A servo motor's rotor core is a 42 mm pile of thin layers that carries the magnets' flux, and this is its first layer; the other 83 take up 41.5 mm. Each layer above grips the one below with five round pegs, 1.22 mm thick and 0.25 mm high, at 72° on a radius of 9.75 mm. Cores come off the line one straight after another, so this layer must hold the one above but let go of the finished core below. The shaft's knurled seat is 16.04 mm across. Ten magnets of 33° and 11.55 mm inner radius are bonded round the core; their inner edges have 0.5 mm chamfers, and they must be spaced evenly. 100,000 a year.

It carries flux like the rest of the core, so it is stamped from the same 0.5 mm electrical steel, which also completes the 42 mm. One die can make every layer: for this one it punches the five peg places right through instead of pushing them half down.

The 1.2 mm holes grip the next layer's 1.22 mm pegs. With no pegs of its own, this layer has nothing that could enter the core before it, and the stacks part by themselves.

The bore is 16 mm, a 0.04 mm press on the knurl. The outside is 23 mm, which leaves 0.05 mm for adhesive under the magnets. Ten round ribs, 0.5 mm high and 1 mm wide, stand at the gaps between magnets. The 3° gap is only 0.6 mm wide, but the chamfers open it to about 1.6 mm at the core, so the ribs fit there and space the magnets.

The model, in FreeCAD:

```python
"""Rotor end lamination."""

import math
import FreeCAD as App
import Part
from FreeCAD import Vector


def polar(r, degrees):
    return Vector(r * math.cos(math.radians(degrees)), r * math.sin(math.radians(degrees)), 0)


LAMINATION_T = 0.5
INTERLOCK_D = 1.2
CORE_BORE = 16
POLES, CORE_D, CORE_RIB_R = 10, 23, 0.5
CORE_INTERLOCKS = [polar((CORE_BORE + CORE_D) / 4, 360 / 5 * k) for k in range(5)]


def core_outline():
    r = CORE_D / 2
    pitch = 360 / POLES
    # half the angle that a rib takes up on the core's rim
    half_rib = math.degrees(2 * math.asin(CORE_RIB_R / (2 * r)))
    edges = []
    for k in range(POLES):
        a = pitch * (k + 0.5)
        rib_start = polar(r, a - half_rib)
        rib_end = polar(r, a + half_rib)
        next_rib = polar(r, a + pitch - half_rib)
        # ribs that space the magnets
        edges.append(Part.Arc(rib_start, polar(r + CORE_RIB_R, a), rib_end).toShape())
        edges.append(Part.Arc(rib_end, polar(r, a + pitch / 2), next_rib).toShape())
    return Part.Face(Part.Wire(edges))


outline = core_outline()
interlocks = CORE_INTERLOCKS

layer = outline.extrude(Vector(0, 0, LAMINATION_T))
layer = layer.cut(Part.makeCylinder(CORE_BORE / 2, LAMINATION_T + 2, Vector(0, 0, -1)))
for p in interlocks:
    layer = layer.cut(Part.makeCylinder(INTERLOCK_D / 2, LAMINATION_T + 2, p - Vector(0, 0, 1)))

result = layer
Part.show(result)
```
